- End stop for a urethane spring inside a tubular holder on an exoskeleton's ankle. One closes each end.
- The holder is threaded M28 × 1, 8.5 mm deep at the lower end and 10 mm at the upper.
- The lower spring, 22 mm across with an 8 mm bore, presses with up to 2400 N at each step. The upper one, 16 mm across with a 9 mm bore, presses far less.
- A pull rod runs through the lower end. Its 7.6 mm head must pass at assembly; in use its 4 mm waist moves 0.9 mm sideways there.
- The stop's depth sets where the spring engages. It must be adjustable from outside and must not creep with the steps.
- Eight a year, the same for both ends.

Depth has to be set finely and then stay, so the stop is a threaded disc that is turned from outside. At a pitch of 1 mm, a quarter turn moves the spring's seat by 0.25 mm.

It is turned from 7075 bar and is 4.5 mm thick, which leaves 4 mm of adjustment in the shorter thread. Chamfers of 0.6 mm leave 3.3 mm of full thread. With half of that cylinder as metal, 2400 / (π × 28 × 3.3 × 0.5) = 17 MPa in shear, which is little for this alloy.

The 8 mm bore lets the rod's head through and leaves 2 mm round the waist, more than its sideways movement. Two 2.5 mm holes, 18 mm apart, take a pin spanner.

Against creep, a radial hole 2.4 mm across and 4 mm deep opens in the thread. A nylon pellet pressed into it rubs on the holder's thread and keeps the setting, while a spanner can still overcome it.

The model, in OpenSCAD:

```openscad
// Holder plug. Turned with a pin spanner, it sets the angle at which its spring engages; a nylon pellet in its thread keeps the setting.

$fn = 96;

HOLDER_THREAD = 28;
PELLET = [2.5, 4];
PLUG_T = 4.5;
PLUG_BORE = 8;
PLUG_PINS = 9;
PIN_HOLE = 2.5;
CHAMFER = 0.6;
eps = 0.01;

// A blind hole up along z, with the drill's point.
module blind_hole(d, depth) {
    r = d / 2;
    rotate_extrude()
        polygon([[0, -eps], [r, -eps], [r, depth], [0, depth + r / tan(59)]]);
}

// The section (radius, z) of the turned piece.
module half_section() {
    r = HOLDER_THREAD / 2;
    polygon([
        [PLUG_BORE / 2, 0],
        [r - CHAMFER, 0],
        [r, CHAMFER],
        [r, PLUG_T - CHAMFER],
        [r - CHAMFER, PLUG_T],
        [PLUG_BORE / 2, PLUG_T]
    ]);
}

module plug() {
    difference() {
        rotate_extrude() half_section();

        // Pin spanner holes
        for (k = [-1, 1])
            translate([k * PLUG_PINS, 0, -eps])
                cylinder(d = PIN_HOLE, h = PLUG_T + 2 * eps);

        // Pellet hole in the thread
        translate([0, HOLDER_THREAD / 2, PLUG_T / 2])
            rotate([90, 0, 0])
                blind_hole(PELLET[0] - 0.1, PELLET[1]);
    }
}

plug();
```
